A robot's hollow nylon arm is bolted to a shaft flange, and you are designing what the screws bite into inside the arm.

From the shaft's axis: the flange, 5 mm thick, has four holes for M5 on a 24 mm square. It bears on a flat of the arm's 3 mm wall. A 12 mm pilot on the shaft passes through the wall and stands 5 mm proud inside. The screws come from the flange's side, and nobody can hold a nut behind.

The only way in is the arm's open top, a 42 mm hole, after which the part is moved sideways against the flat.

Worst case, someone forces the hand against the arm's stop with 100 N at 490 mm, so 49 N m about the shaft. The nylon must not creep away under the screws. 240 a year.

All four threads belong in one plate, which can't turn and which spreads the clamping force over the nylon. The plate should be large, but it has to pass the arm's top. It goes in on end, 36 mm wide and 5 mm thick, with a diagonal of 36.3 mm, so it passes the 42 mm hole. Along the arm it is 40 mm, and the corners are rounded to 5 mm.

The screws sit 17 mm from the axis, so 49 N m puts 49 / (4 × 0.017) = 720 N on each. Friction should carry most of that, with the wall gripped between flange and plate. Mild steel S235 at 5 mm gives M5 a full diameter of thread and doesn't bow between the screws.

It is laser-cut, tapped and zinc-plated. A 12.4 mm hole in the middle slips over the shaft's pilot, which ends flush with the plate. Glue holds the plate to the wall until the screws are in.

The part in CadQuery (millimetres):

```python
"""Nut plate."""

import cadquery as cq

ARM_SQUARE, ARM_PILOT_D = 24, 12  # four M5 on the shoulder flange
PLATE = 5
NUT_PLATE = (40, 36)

result = (
    cq.Workplane("XY")
    .box(*NUT_PLATE, PLATE, centered=(True, True, False))
    .edges("|Z")
    .fillet(5)
    .faces(">Z")
    .workplane(origin=(0, 0, PLATE))
    .hole(ARM_PILOT_D + 0.4)
    .faces(">Z")
    .workplane(origin=(0, 0, PLATE))
    .rarray(ARM_SQUARE, ARM_SQUARE, 2, 2)
    .hole(5)
)
```
